- Hangs three small floor sensors under the nose of a line-following robot and shields them from scrapes.
- Heights are from the floor. The deck's underside is at 10.5 mm, the deck is 3 mm thick, and its one slot at the nose, 12.7 x 3.25 mm, runs across the robot.
- The sensor boards are 1 mm thick and 18 mm wide, 20 mm apart, the middle one under the slot. Each has a slot of 3.35 x 13.8 mm. The sensors' faces reach 1.8 mm below the boards.
- A loose plate, 3 mm thick (±8%), lies between boards and deck, with slots of 3.25 x 13.7 mm above those of the boards.
- The robot crosses 2 mm floor joints and bumps into things.
- Assembled from below by hand, no tools. 3,000 a year.

Boards and plate already have slots in line, so one flat piece with three uprights can thread and carry them all. I cut it by laser from 3 mm ABS.

The bar is 62 mm long and 1.8 mm deep, level with the sensors' faces, so it touches an obstacle when they would. That leaves 4.35 mm above the floor.

The two outer pegs are 13.4 mm wide and 4.35 mm high: board, plate and 0.35 mm for thick sheet. They stop against the deck, so the snap has only the deck to span and the stack isn't squeezed.

The middle upright is the snap. Its two barbed prongs are 1.6 mm wide and start down at the bar, which gives them length to bend. Between them a stiff tongue, 7.3 mm wide, reaches 2 mm into the deck's slot and takes the bumps from front or rear that would snap the prongs. Sideways it comes too late: one prong meets the slot's end after 0.1 mm and must bend 1 mm before it rests on the tongue. With ABS yielding at 40 MPa the prong's root bears 40 x 3 x 1.6² / 6 = 51 N mm, which is 15 N at the deck's underside, 3.35 mm further up. By then it has sprung about 0.1 mm and taken 15 x 0.1 / 2 = 0.8 N mm. When the robot turns on the spot, its nose swings at about 0.4 m/s with some 0.3 kg behind it, which brings 0.3 x 0.4² / 2 = 0.024 J, or 24 N mm. So a sideways bump against a low sill bends the prong for good and can free the bar: as drawn, it fails the need to stand bumps.

The middle upright must become a solid post, 12.5 mm wide up through the deck's slot, whose root bears 40 x 3 x 12.5² / 6 = 3,125 N mm. Above the deck, where 38 mm are free, it narrows to a stem of 8 mm. From the stem's tip a barbed prong, 1.2 mm wide and 7 mm long, turns back down on each side. To pass the slot each bends 0.35 mm, a strain of 1.5 x 1.2 x 0.35 / 7² = 1.3%. Knock a sample of that sideways before the first batch is cut.

The model, in CadQuery:

```python
"""Sensor bar. Hangs under the nose; two pegs and the snap tab each carry a sensor board. The pegs stop against the deck,
so the snap spans the deck alone, and the tongue between its prongs takes knocks from front and rear.
Drawn upside down: y = 0 is the face that the boards lie on, 6.15 mm above the floor, and -y points up; x runs across the robot"""

import math
import cadquery as cq

SHEET = 3  # grained ABS, for every flat piece
SLOT_L = 12.7
TAB_W = SLOT_L - 0.2
PRONG_TIP = 2.7  # beyond the deck
TAB_BARB = 0.45  # beyond the tab's side
BARB = 0.6  # only the default of prong(); this bar's barbs are TAB_BARB
BARB_LAND = 0.4
BARB_PLAY = 0.25  # every snap spans one sheet
LEAD_IN = 30  # degrees
SENSOR_PCB = 1
SENSOR_YS = (20, 0, -20)
SENSOR_PLATE = (10, 62)
SENSOR_BAR_H = 1.8  # level with the sensors' faces, which it guards
STACK_PLAY = 0.35  # room for the thickest plate and board
PEG_H = SENSOR_PCB + SHEET + STACK_PLAY
PEG_W = TAB_W + 2 * TAB_BARB  # the barbs pass the slots that fit the pegs
BAR_PRONG, BAR_PRONG_GAP, BAR_TONGUE = 1.6, 1, 2  # the tongue between the prongs reaches so far into the deck


def prong(inner, outer, reach=SHEET, barb=BARB):
    """One barbed prong that hangs from a shoulder at y = 0 through a thickness of reach."""
    catch = -reach - BARB_PLAY
    tip = -reach - PRONG_TIP
    nose = outer + barb - (catch - BARB_LAND - tip) * math.tan(math.radians(LEAD_IN))
    return (
        cq.Workplane("XY")
        .polyline([(inner, 0), (inner, tip), (nose, tip), (outer + barb, catch - BARB_LAND), (outer + barb, catch), (outer, catch), (outer, 0)])
        .close()
        .extrude(SHEET)
    )


inner = TAB_W / 2 - BAR_PRONG
peg = (
    cq.Workplane("XY")
    .center(0, -PEG_H / 2)
    .rect(PEG_W, PEG_H)
    .extrude(SHEET)
    .edges("|Z and <Y")
    .chamfer(0.6)
)
tongue = (
    cq.Workplane("XY")
    .center(0, -(PEG_H + BAR_TONGUE) / 2)
    .rect(2 * (inner - BAR_PRONG_GAP), PEG_H + BAR_TONGUE)
    .extrude(SHEET)
    .edges("|Z and <Y")
    .chamfer(0.6)
)
snap = prong(inner, TAB_W / 2, PEG_H + SHEET, TAB_BARB)
board_centre = cq.Workplane("XY").center(0, -SENSOR_PCB / 2).rect(PEG_W, SENSOR_PCB).extrude(SHEET)  # centres the middle board
gaps = (
    cq.Workplane("XY")
    .pushPoints([(inner - BAR_PRONG_GAP / 2, -PEG_H / 2), (BAR_PRONG_GAP / 2 - inner, -PEG_H / 2)])
    .slot2D(PEG_H, BAR_PRONG_GAP, 90)
    .extrude(SHEET)
)
bar = (
    cq.Workplane("XY")
    .center(0, SENSOR_BAR_H / 2)
    .rect(SENSOR_PLATE[1], SENSOR_BAR_H)
    .extrude(SHEET)
    .edges("|Z and >Y")
    .chamfer(1)
    .union(board_centre)
    .union(peg.translate((SENSOR_YS[0], 0, 0)))
    .union(peg.translate((SENSOR_YS[-1], 0, 0)))
    .union(tongue)
    .union(snap)
    .union(snap.mirror("YZ"))
    .cut(gaps)
)

result = bar
```
